In each wheel hub of a patrol robot, a drive flange is pressed onto the square end of a gear shaft, and one M6 countersunk screw in the shaft's end draws it home and keeps it there. This part passes the screw's pull, up to 9 kN, to the flange. The flange has a round recess 25 mm across and 4 mm deep round its 15 mm square hole; the shaft's end stops 0.3 mm below the recess's floor. Nothing may stand proud of the flange. The yearly need is 200, and the outer face is open to the weather.

The screw's pull has to cross from a small head to the rim of a 15 mm square hole, within 4 mm of height. That calls for a stiff disc, so I use C45 steel, turned, countersunk and parted off from bar, then zinc-plated. Blackening alone would soon rust on the outer face, which is open to the weather. The 4 mm thickness is measured over the zinc, so that the plating doesn't lift the washer proud of the flange.

It is 24 mm across, which leaves 0.5 mm all round in the recess. Outside the square hole it bears on 452 − 224 = 228 mm², so 9 kN presses with 39 MPa. The shaft ends 0.3 mm lower, so the washer pulls on the flange and never bottoms on the shaft.

At 4 mm thick it fills the recess and ends flush. The 90° countersink is 13.4 mm wide and 3.4 mm deep, which sinks the M6 head and leaves a short cylindrical land of 6.6 mm bore below it.

The model, in CadQuery:

```python
"""Hub washer, steel C45, zinc-plated; its thickness is over the zinc. Draws the drive flange onto the gear shaft."""

import cadquery as cq

CLEAR = {3: 3.4, 4: 4.5, 5: 5.5, 6: 6.6, 8: 9}
COUNTERSINK = {d: 2.24 * d for d in CLEAR}  # ISO 10642
HUB_OUT = 49
SQUARE_END = 45
HUB_WASHER_D = 24

washer = (
    cq.Workplane("XY")
    .circle(HUB_WASHER_D / 2)
    .extrude(HUB_OUT - SQUARE_END)
    .faces(">Z")
    .workplane()
    .cskHole(CLEAR[6], COUNTERSINK[6], 90)
)

result = washer
```
